This is the front side of a robot's tool carrier, and also the lever through which a rod keeps the tool level against up to 150 N m. Measured from the wrist axis and from the piece's rear face, it grips a wrist pin 30 mm across; a tool plate, reaching from 24 mm left to 35 mm right and 19 mm forward, meets it 38 mm below the axis with M6 screws at 15 mm left and 22 mm right and a 6 mm dowel at 2 mm left, all 8 mm forward; and the rod, at worst only 42° from the lever's line, pulls or pushes with 1.5 kN at a point 150 mm from the axis, up to the left at 30° above level, through a steel spacer that sits 25 mm forward on a 16 mm spigot 4 mm long, held by an M10 bolt. It moves at 2 g, so mass counts; 50 a year.

Lever and foot are one piece, so the 150 N m reaches the tool plate without relying on the grip on the pin. The spacer's seat makes the piece 25 mm thick, and the lever is 36 mm wide: 150,000 / 5,400 mm³ is 28 MPa.

The tight spot is between the pin's bore and the inside corner where lever meets foot. A sharp corner would leave 10 mm, and bending alone could reach 360 MPa, above the yield of 6061. A 60 mm fillet leaves 19 mm and brings that to 100 MPa.

The slit runs away from the lever, so it doesn't cut this path. One M6 screw closes it, 17.5 mm forward, and so passes in front of the foot's screws at 8 mm. A rebate takes the tool plate, with a thin lip left in front. The rod's spacer sits in a 16 mm bore over an M10 thread. All of it is milled from plate, which suits 50 a year.

CAD program (build123d, mm):

```python
"""Lever cheek."""

import math
from build123d import *

LEVER, LEVER_ANGLE = 150, 150  # the rod's point: distance from the wrist axis, and angle anticlockwise from the right
PITCH = {4: 0.7, 6: 1.0, 8: 1.25, 10: 1.5, 12: 1.75, 16: 1.5}
CLEARANCE = {4: 4.5, 6: 6.6, 8: 9, 10: 11, 12: 13.5, 16: 17.5}
COUNTERBORE = {4: (8, 4.5), 6: (11, 6.5), 8: (15, 9), 10: (18, 10.5), 12: (20, 13)}
LEAD_IN = 0.5
TOOL_DROP, FOOT_LEFT, FOOT_RIGHT = 50, -24, 35
LEVER_HALF, LEVER_END, LEVER_CORNER, LEVER_FILLET = 18, 164, 3, 60
WRIST_D, SLIT, CLAMP_SINK = 30, 2, 3.5
CHEEK_T = 25
CHEEK_LIP = 6
CHEEK_SEAT = 12
CHEEK_CLAMP, CHEEK_SCREWS, CHEEK_DOWEL, CHEEK_SCREW_Z = (22.5, 17.5), (-15, 22), -2, 8
CLAMP_THREAD, SOLE_THREAD, SOLE_DOWEL_DEPTH, REBATE = 35, 16, 10, CHEEK_T - CHEEK_LIP + 0.5
SOLE_DOWEL_HOLE = 5.99  # grips a 6 m6 dowel by 0.01 to 0.02
ROD_SPIGOT = (16, 4)
ROD_SEAT_DEPTH = ROD_SPIGOT[1] + 0.5


def polar(radius, angle):
    return radius * math.cos(math.radians(angle)), radius * math.sin(math.radians(angle))


LEVER_PIN = polar(LEVER, LEVER_ANGLE)
SLIT_ANGLE = LEVER_ANGLE - 180
UP, DOWN = (Align.CENTER, Align.CENTER, Align.MIN), (Align.CENTER, Align.CENTER, Align.MAX)
FLIP = Rot(180, 0, 0)


def lead_in(d):
    Cone(d / 2, d / 2 + LEAD_IN, LEAD_IN, align=DOWN, mode=Mode.SUBTRACT)


def blind_hole(d, depth):
    Cylinder(d / 2, depth, align=DOWN, mode=Mode.SUBTRACT)


def seat(d, depth):
    blind_hole(d, depth)
    lead_in(d)


def core(size):
    """The tap drill of a metric thread."""
    return round(size - PITCH[size] + 0.001, 1)


def drilled_depth(size, depth):
    return depth + 3 * PITCH[size]


def tapped_hole(size, depth):
    blind_hole(size, depth)
    blind_hole(core(size), drilled_depth(size, depth))


def rounded(corners):
    """A polygon from (point, radius) corners."""
    with BuildSketch() as sketch:
        with BuildLine():
            Polyline(*[point for point, _ in corners], close=True)
        make_face()
        for point, radius in corners:
            if radius:
                fillet(sketch.vertices().sort_by_distance((*point, 0))[0], radius)
    return sketch.sketch


def rod_seat(thickness):
    seat(ROD_SPIGOT[0], ROD_SEAT_DEPTH)  # H7, for a rod spacer
    blind_hole(10, thickness)  # M10


def on_lever(along, above):
    return tuple(a + b for a, b in zip(polar(along, LEVER_ANGLE), polar(above, LEVER_ANGLE - 90)))


def lever_edge(u, above):
    """Where an edge of the lever passes u."""
    return u, above / math.cos(math.radians(SLIT_ANGLE)) + u * math.tan(math.radians(SLIT_ANGLE))


CLAMP_PLACE = Rot(0, 0, SLIT_ANGLE) * Pos(CHEEK_CLAMP[0], LEVER_HALF, CHEEK_CLAMP[1]) * Rot(-90, 0, 0)
CHEEK_SOLE = CHEEK_SEAT - TOOL_DROP


def on_sole(u):
    return Pos(u, CHEEK_SOLE, CHEEK_SCREW_Z) * Rot(90, 0, 0)


def cheek(outline):
    with BuildPart() as plate:
        extrude(outline, CHEEK_T, dir=(0, 0, 1))
        with Locations(Pos(0, 0, CHEEK_T), FLIP):
            seat(WRIST_D, CHEEK_T)
        with Locations(Rot(0, 0, SLIT_ANGLE)):
            Box(2 * FOOT_RIGHT, SLIT, CHEEK_T, align=(Align.MIN, Align.CENTER, Align.MIN), mode=Mode.SUBTRACT)
        with Locations(CLAMP_PLACE):
            blind_hole(COUNTERBORE[6][0], CLAMP_SINK)
            blind_hole(CLEARANCE[6], LEVER_HALF)
            tapped_hole(6, CLAMP_THREAD)
        with Locations(*map(on_sole, CHEEK_SCREWS)):
            tapped_hole(6, SOLE_THREAD)
        with Locations(on_sole(CHEEK_DOWEL)):
            seat(SOLE_DOWEL_HOLE, SOLE_DOWEL_DEPTH)
    return plate.part


def lever_outline():
    return rounded([((FOOT_LEFT, -TOOL_DROP), 0), ((FOOT_RIGHT, -TOOL_DROP), 0), (lever_edge(FOOT_RIGHT, LEVER_HALF), 0),
                    (on_lever(LEVER_END, LEVER_HALF), LEVER_CORNER), (on_lever(LEVER_END, -LEVER_HALF), LEVER_CORNER),
                    (lever_edge(FOOT_LEFT, -LEVER_HALF), LEVER_FILLET)])


with BuildPart() as lever:
    add(cheek(lever_outline()))
    with Locations((0, -TOOL_DROP)):  # rebate for the tool plate
        Box(4 * FOOT_RIGHT, 2 * CHEEK_SEAT, REBATE, align=UP, mode=Mode.SUBTRACT)
    with Locations((*LEVER_PIN, CHEEK_T)):
        rod_seat(CHEEK_T)

result = lever.part
```
